- Job: press a stationary steel strip back onto its bed as a slide moves past, at up to 0.7 m/s, dry.
- Datum: the strip's bed and the slide's middle; y points outward along the travel.
- Strip: 36 wide, 0.1 thick. It comes down at 18° and reaches the bed at y 47.4. It must not be bent tighter than 45 mm radius.
- The deflector must not touch the profile, whose surface is 0.25 mm above the bed beside the strip.
- Holder above: flat stops 5.55 mm above the bed, with two downward pegs for 2 mm holes, 2.5 long, at x ±10, y 38.5.
- Holder walls: 38.6 mm apart, end wall at y 43.
- The holder can be pushed down by 0.35 mm before it stops; the strip lifts it back.
- Force from the strip up to 10 N, drag 3 N.
- 10,000 a year, indoors.

The strip slides here under load and without grease, so I choose acetal, moulded. The sole takes the radius of the strip's bend, 45 mm less a little play, so the strip is supported along a curve and not at an edge.

The shoe is 37 mm wide, about 0.5 mm more than the strip on each side, and 8 mm long, from y 33.5 to 41.5. It ends while the strip still slopes, which keeps the sole about 0.4 mm above the profile. With the holder pushed right down, 0.44 - 0.35 = 0.09 mm is left. Holder and shoe are moulded and may each be 0.1 mm off in height, so the sole as drawn can touch the profile. Both ends of the sole are rounded by 1 mm; the outer one must get 2 mm. That lifts the sole's lowest point to 0.62 mm above the profile, and 0.62 - 0.35 - 0.2 = 0.07 mm is left at worst.

The top is hollowed to leave walls of 1.3 mm and a sole of nearly 1.8 mm, so the curved face does not sink as it cools. Two bosses, 4.8 mm across, hold the peg holes. They sit 1 mm off the middle of the shoe, so it fits only one way round. The mould parts at the top edge and leaves no flash on the sole.

CAD program (OpenSCAD, mm):

```openscad
// Deflector: the shoe that lays the strip back down. Its sole has the radius of the bend at the strip's foot.
//
// y = 0 is the slide's middle. z = 0 lies 19.75 below the strip's bed, which is at STRIP_Z.

$fn = 96;

AXIS_HEIGHT = 40;
LEAD_IN = 0.3;
FINE_DRAFT = 1;
ROOT_R = 0.7;
PROFILE_W = 60;
BOTTOM = -AXIS_HEIGHT;
TOP = BOTTOM + PROFILE_W;
RECESS_DEPTH = 0.25;
STRIP_T = 0.1;
STRIP_Z = TOP - RECESS_DEPTH;
// its way through the slide is close to its free bend
CREST_FLAT = 0.5;
CREST_R = 75;
FOOT_R = 45;
HUMP_ANGLE = 18;
HUMP_STRAIGHT = 10.5;
HUMP_END = CREST_FLAT / 2 + (CREST_R + FOOT_R + STRIP_T) * sin(HUMP_ANGLE) + HUMP_STRAIGHT * cos(HUMP_ANGLE);
PEG_D = 2;
PEG_L = 2.5;
DEFLECTOR_L = 37;
DEFLECTOR_W = 8;
DEFLECTOR_TOP = 25.3;
DEFLECTOR_EDGE = 1;
DEFLECTOR_WALL = 1.3;
DEFLECTOR_SOLE = 1.8;
DEFLECTOR_Y = 37.5;  // its sole ends where the strip still slopes, and so stays clear of the profile
DEFLECTOR_PLAY = 0.04;
POST_Y = 38.5;  // off the deflector's middle, so that this fits one way only
POST_X = 10;
POST_BOSS_D = 4.8;

depth = DEFLECTOR_TOP - STRIP_Z;
eps = 0.01;

function slope(length, degrees) = length * tan(degrees);

// A drafted section, width wide at DEFLECTOR_TOP, that goes on upwards by rise.
module drafted(width, rise = 0) {
    low = width / 2 - slope(depth, FINE_DRAFT);
    high = width / 2 + slope(rise, FINE_DRAFT);
    polygon([
        [-low, STRIP_Z], [low, STRIP_Z],
        [high, DEFLECTOR_TOP + rise], [-high, DEFLECTOR_TOP + rise]
    ]);
}

// Extrudes a (y, z) section along x, to both sides.
module along_x(length) {
    rotate([90, 0, 90])
        linear_extrude(length, center = true)
            children();
}

// A hole down from z = 0, with a countersunk mouth.
module drilled(d, depth, mouth) {
    rotate_extrude()
        polygon([
            [0, eps], [d / 2 + mouth + eps, eps], [d / 2, -mouth],
            [d / 2, -depth], [0, -depth]
        ]);
}

// The (y, z) section of all that lies gap or more above the bend at the strip's foot.
module above_strip(gap) {
    translate([HUMP_END, STRIP_Z + STRIP_T + FOOT_R])
        circle(FOOT_R - gap, $fn = 720);
}

module at_bosses(z) {
    for (side = [-1, 1])
        translate([side * POST_X, POST_Y, z])
            children();
}

module pocket() {
    u = DEFLECTOR_L / 2 - DEFLECTOR_WALL - ROOT_R;
    v = DEFLECTOR_W / 2 - DEFLECTOR_WALL - ROOT_R;
    difference() {
        intersection() {
            hull()
                for (i = [-1, 1], k = [-1, 1])
                    translate([i * u, DEFLECTOR_Y + k * v, STRIP_Z])
                        cylinder(h = depth + eps, r1 = ROOT_R - slope(depth, FINE_DRAFT), r2 = ROOT_R);
            along_x(2 * DEFLECTOR_L)
                above_strip(DEFLECTOR_SOLE);
        }
        at_bosses(STRIP_Z)
            cylinder(h = depth + 2 * eps, r1 = POST_BOSS_D / 2 + slope(depth, FINE_DRAFT), r2 = POST_BOSS_D / 2);
    }
}

// The shoe without its pocket; only the sole's two long edges are rounded.
module body() {
    intersection() {
        along_x(2 * DEFLECTOR_L)
            offset(r = DEFLECTOR_EDGE)
                offset(delta = -DEFLECTOR_EDGE)
                    intersection() {
                        translate([DEFLECTOR_Y, 0])
                            drafted(DEFLECTOR_W, rise = 2 * DEFLECTOR_EDGE);
                        above_strip(DEFLECTOR_PLAY);
                    }
        translate([0, DEFLECTOR_Y, 0])
            rotate([90, 0, 0])
                linear_extrude(2 * DEFLECTOR_W, center = true)
                    drafted(DEFLECTOR_L);
    }
}

difference() {
    body();
    pocket();
    at_bosses(DEFLECTOR_TOP)
        drilled(PEG_D, PEG_L + LEAD_IN, mouth = LEAD_IN);
}
```
